- Finger knob that clamps and frees the dose slider of a laboratory dispenser.
- Datum: the pointer's flat outer face, 13.2 mm across, on which the knob bears.
- A threaded stud, 5 mm with 1.5 mm pitch, stands 10.3 mm out of that face when clamped. It draws back 1.1 mm when freed.
- Three quarters of a turn frees the slider.
- Tightening takes about 150 N mm, by gloved thumb and finger.
- The pointer's edge and tip should stay visible around the knob.
- Acid splashes, wiped off with ethanol; 15 to 40 °C.
- 3,000 a year.

Gloved fingers must make 150 N mm. Halfway up the knob, at a 5 mm radius, that is 30 N, shared by thumb and finger, so an 11.5 mm base is enough. It also leaves a 0.9 mm edge of the pointer showing all round.

PP resists the splashes and takes this coarse thread well. The knob is moulded on an unscrewing core.

The threaded hole is 12 mm deep. The stud enters by 10.3 mm, so the knob clamps on its face before the stud can touch bottom, and 2.5 mm of material closes the end against splashes. Freed, the stud still engages by 9.2 mm.

The body is 14.5 mm long and tapers to 8.5 mm, which lets it leave the mould. Twelve flutes give the grip. They start 1.5 mm above the base, so the clamping face stays a full ring.

The model, in OpenSCAD:

```openscad
// Knob.

$fn = 96;

KNOB_THREAD = [5, 1.5];
KNOB_D = 11.5;
KNOB_END_D = 8.5;
KNOB_L = 14.5;
KNOB_HOLE = 12;
KNOB_FLUTES = 12;
KNOB_ROUND = 1;

r = KNOB_D / 2;
end = KNOB_END_D / 2;
thread = KNOB_THREAD[0] / 2;

// Half section, with the corner between the tapered side and the top rounded.
module section() {
    taper = atan((r - end) / KNOB_L);
    centre = [end + KNOB_ROUND * (tan(taper) - 1 / cos(taper)), KNOB_L - KNOB_ROUND];
    steps = 24;

    polygon([
        [thread, 0],
        [r, 0],
        for (i = [0 : steps])
            let (a = taper + (90 - taper) * i / steps)
            centre + KNOB_ROUND * [cos(a), sin(a)],
        [0, KNOB_L],
        [0, KNOB_HOLE],
        [thread, KNOB_HOLE]
    ]);
}

difference() {
    rotate_extrude() section();

    for (i = [0 : KNOB_FLUTES - 1])
        rotate([0, 0, (i + 0.5) * 360 / KNOB_FLUTES])
            translate([r + 0.1, 0, 1.5])
                rotate([0, -5, 0])
                    cylinder(r1 = 0.8, r2 = 0.9, h = KNOB_L);
}
```
